We need a cover for the back end of a hand brace's ratchet. It keeps the grease in and the grit out, and stops a loose pawl from sliding out of its bore. The user should be able to take it off by hand to regrease.

Datum is the rear face of the 29 mm housing barrel. From it a boss with an M27 × 1 outside thread stands 7.5 mm, and the pawl's end stands at 7.6 mm. The pawl must stay free to rock. A sliding plunger runs parallel to the axis above the cover, its underside 17 mm from the axis, so keep below that. There is no working load beyond hand tightening; expect knocks, damp and the user's hand resting on it. 5,000 a year.

Nothing pushes on this cover, so ease of cutting and an easy thread decide the material: brass C360, turned in one piece and nickel plated. It will not rust onto the steel boss.

Inside, the M27 × 1 thread ends in a 1.5 mm relief, and the floor lies 7.7 mm from the barrel's face. That is 0.1 mm beyond the pawl's end, enough to let it rock and too little for it to wander.

The outside is 29.5 mm across, just over the barrel, and passes about 2.3 mm under the plunger. It leaves 1.25 mm of brass beside the thread, which is enough for a hand-tight cover only. The first 8.5 mm is a straight band, knurled for the fingers. Behind it a dome of 45 mm radius with a 4 mm corner is smooth to the hand, and the whole cap is 15.5 mm long. The band stands 0.3 mm above the dome's side. A square rear edge would end the knurl in a sharp rim under the hand, so a 0.3 mm chamfer takes it down to the dome's side.

CAD program (CadQuery, mm):

```python
"""Rear cap."""

from math import sqrt
import cadquery as cq

LOOSE = 0.2
EDGE = 0.3
BAND_D, CAP_BAND_L, CAP_L, CAP_DOME_R, CAP_CORNER = 29.5, 8.5, 15.5, 45, 4
BOSS_D = 27
BOSS_L = 7.5
RELIEF_W = 1.5
CAP_FLOOR = BOSS_L + LOOSE


def rod(d, start, end):
    """A round along X."""
    return cq.Workplane("YZ", origin=(start, 0, 0)).circle(d / 2).extrude(end - start)


dome_r = BAND_D / 2 - EDGE

# The corner's arc touches the side and the dome
dome_x = CAP_L - CAP_DOME_R
corner_y = dome_r - CAP_CORNER
corner_dx = sqrt((CAP_DOME_R - CAP_CORNER) ** 2 - corner_y**2)
reach = CAP_DOME_R / (CAP_DOME_R - CAP_CORNER)

cap = (
    cq.Workplane("XY")
    .lineTo(0, BAND_D / 2)
    .lineTo(CAP_BAND_L - EDGE, BAND_D / 2)  # knurled
    .lineTo(CAP_BAND_L, dome_r)  # no sharp rim behind the knurl
    .lineTo(dome_x + corner_dx, dome_r)
    .tangentArcPoint((dome_x + corner_dx * reach, corner_y * reach), relative=False)
    .tangentArcPoint((CAP_L, 0), relative=False)
    .close()
    .revolve(360, (0, 0, 0), (1, 0, 0))
    .faces("<X")
    .edges()
    .chamfer(0.5)
    .cut(rod(BOSS_D, 0, CAP_FLOOR))
    .cut(rod(BOSS_D + LOOSE, CAP_FLOOR - RELIEF_W, CAP_FLOOR))
)

result = cap
```
